This piece closes the underside of a field robot, against stones and mud. Positions are from the centre line (x) and along the robot (y, front negative).
- It lies under two steel rails whose outer faces are at x ±146.
- Ten M6 bolts hold it, at x ±133.5 and y −400, −290, −170, 130 and 370. All but the two at y −400 also clamp the equipment above.
- It must cover a battery from y −410 to −45 and a switch box from y 100 to 400, both within x ±118. The rails carry their weight.
- The wheel arms' ends dip past its level when the wheels hang. Keep clear beyond x ±188 for y −414 to −367, and beyond x ±175 for y 336 to 382.
- The robot has a mass limit.
- Ten a year.

It only shields, since the rails carry battery and box. So 2 mm of 5052 sheet is enough: it resists wet, and the plate weighs under 2 kg. It is laser-cut flat, its edges are brushed, and it is painted.

It runs from y −440 to 408, past both the battery and the box, and is 400 mm wide over most of its length. The four corners are cut at a slant for the arms. At y −367 the edge stands at x 184.3, 3.7 mm clear of the near arm. At y 336 it stands at 170.3, 4.7 mm clear of the far one.

The ten bolt holes are 7 mm, which gives M6 half a millimetre all round to find the holes in a welded frame. A row of fourteen 6.6 mm holes, 40 mm apart, runs along each side. Outer corners have a radius of 8 mm.

The model, in CadQuery:

```python
"""Base plate."""

import cadquery as cq

SIDES = (-1, 1)  # left, right
ENDS = (-1, 1)  # near, far
CLEAR = {3: 3.4, 4: 4.5, 5: 5.5, 6: 6.6, 8: 9, 10: 11, 16: 17}
EDGE_BREAK = 0.3
FRAME_X = 146
SILL_W = 25
SILL_X = FRAME_X - SILL_W / 2
BASE_T, BASE_HALF, BASE_END = 2, 200, {-1: 440, 1: 408}
BASE_CUT = {-1: (40, 120), 1: (54, 160)}  # the corners are cut to clear the arms on the rebound
WING_HOLES = [(side * 192, y) for side in SIDES for y in range(-300, 221, 40)]  # a row along each wing
BATTERY_FRONT = -410
BATTERY_STEPS = ((25, 23), (35, 63))  # its near face steps back twice: how far from the front, above what height
BED_FRONT = BATTERY_FRONT + BATTERY_STEPS[0][0] + 1  # front edge of the sheet under the battery; the first two bolts lie 16 in front of it
HOLD_BOLTS = (-290, -170)
TRAY_BOLTS = (130, 370)
BASE_BOLT_YS = (*HOLD_BOLTS, *TRAY_BOLTS, BED_FRONT - 16)
BASE_BOLTS = [(side * SILL_X, y) for y in BASE_BOLT_YS for side in SIDES]


def base_plate_blank():
    near, far = ([(BASE_HALF - BASE_CUT[end][0], end * BASE_END[end]), (BASE_HALF, end * (BASE_END[end] - BASE_CUT[end][1]))] for end in ENDS)
    half = near + far[::-1]
    return (
        cq.Workplane("XY")
        .polyline(half + [(-x, y) for x, y in half[::-1]])
        .close()
        .extrude(BASE_T)
        .edges("|Z")
        .fillet(8)
        .faces(">Z")
        .workplane(origin=(0, 0, 0))
        .pushPoints(BASE_BOLTS)
        .hole(CLEAR[6] + 0.4)
        .pushPoints(WING_HOLES)
        .hole(CLEAR[6])
    )


blank = base_plate_blank()

result = blank.faces("|Z").edges().chamfer(EDGE_BREAK)
```
